A drone's arm is two 60 mm carbon tubes with glass skins, which part the carbon from aluminium, one above the other, with axes 116 mm apart. This part ties them together and helps carry two motor controllers of 0.52 kg, one on each side. Heights count from midway between the tubes. The controllers' mounting faces are 20 mm apart, and their bodies cover heights from −21 to +11 mm. One design must serve two places: at the first, the controllers' drilled ears lie against it at −5 mm; at the second, their bodies cover it. It slides on from the arm's end and must then grip without marking the tubes, which shake at 25 to 47 Hz outdoors. Production takes 360 a year.

One screw should close both grips, so I mill two rings on a common neck from 6061. A 3 mm slit runs down the neck from bore to bore, and an M5 screw across it draws both rings onto the tubes.

The controllers weigh little, so the rings are only 10 mm thick, with a 3.4 mm wall round a 60.2 mm bore. The neck is what the screw bends. It is 16 mm thick over its middle 48 mm, which leaves 10.5 mm of metal beside the 5.5 mm hole; at 10 mm only 4.5 mm would remain. A lock nut takes the screw, tightened to only 2 N m above the nut's running torque. That pulls with about 2 kN and bends the neck to some 200 MPa, where 6061-T6 yields at 240 MPa or more; an M5's usual 5.5 N m would put some 550 MPa on it.

The neck is 20 mm wide, to meet both controllers' faces. It has two holes. At −5 mm the screw also passes through the controllers' ears. At +17 mm its 8.5 mm head clears the bodies by 1.7 mm. A short lug stands on the far side of each ring.

The model, in OpenSCAD:

```openscad
// Controller cradle. Thin rings on a thick neck, which the screw bends.

$fn = 192;

CLEAR = 5.5;  // M5
LEAD_IN = 0.5;
TUBE_Z = 58;
TUBE_SEAT = 60.2;  // takes the tube at its upper limit
SLIT = 3;
BRACE_T = 16;
CRADLE_T = 10;
BRACE_RING_D = 67;
BRACE_NECK = 20;
BRACE_FILLET = 4.5;
BRACE_EAR = [12, 102];
BRACE_SCREW_Z = -5;
CRADLE_SCREW_Z = 17;
CRADLE_NECK_H = 48;  // over this height the neck is BRACE_T thick, and elsewhere CRADLE_T
BOTH = [1, -1];
eps = 0.01;


// A hole along z, centred on the origin, with a lead-in at both mouths.
module through_hole(d, depth, lead_in) {
    cylinder(d = d, h = depth + 2 * eps, center = true);
    for (m = [0, 1])
        mirror([0, 0, m])
            translate([0, 0, depth / 2 - lead_in])
                cylinder(r1 = d / 2, r2 = d / 2 + lead_in + eps, h = lead_in + eps);
}

module outline() {
    difference() {
        offset(r = -BRACE_FILLET) offset(delta = BRACE_FILLET) {
            square([BRACE_NECK, 2 * TUBE_Z], center = true);
            hull()
                for (s = BOTH)
                    translate([0, s * (BRACE_EAR[1] - BRACE_EAR[0] / 2)])
                        circle(d = BRACE_EAR[0]);
            for (s = BOTH)
                translate([0, s * TUBE_Z])
                    circle(d = BRACE_RING_D);
        }
        square([SLIT, 2 * TUBE_Z], center = true);
    }
}

// Two rings on one slit neck: a screw across the neck draws both shut.
module brace_body(thickness) {
    difference() {
        rotate([90, 0, 90])
            linear_extrude(height = thickness, center = true)
                outline();
        for (s = BOTH)
            translate([0, 0, s * TUBE_Z])
                rotate([0, 90, 0])
                    through_hole(TUBE_SEAT, thickness, LEAD_IN);
    }
}


difference() {
    union() {
        intersection() {
            brace_body(BRACE_T);
            cube([BRACE_T + 2 * eps, BRACE_RING_D, CRADLE_NECK_H], center = true);
        }
        brace_body(CRADLE_T);
    }
    for (z = [BRACE_SCREW_Z, CRADLE_SCREW_Z])
        translate([0, 0, z])
            rotate([90, 0, 0])
                cylinder(d = CLEAR, h = BRACE_NECK + 2 * eps, center = true);
}
```
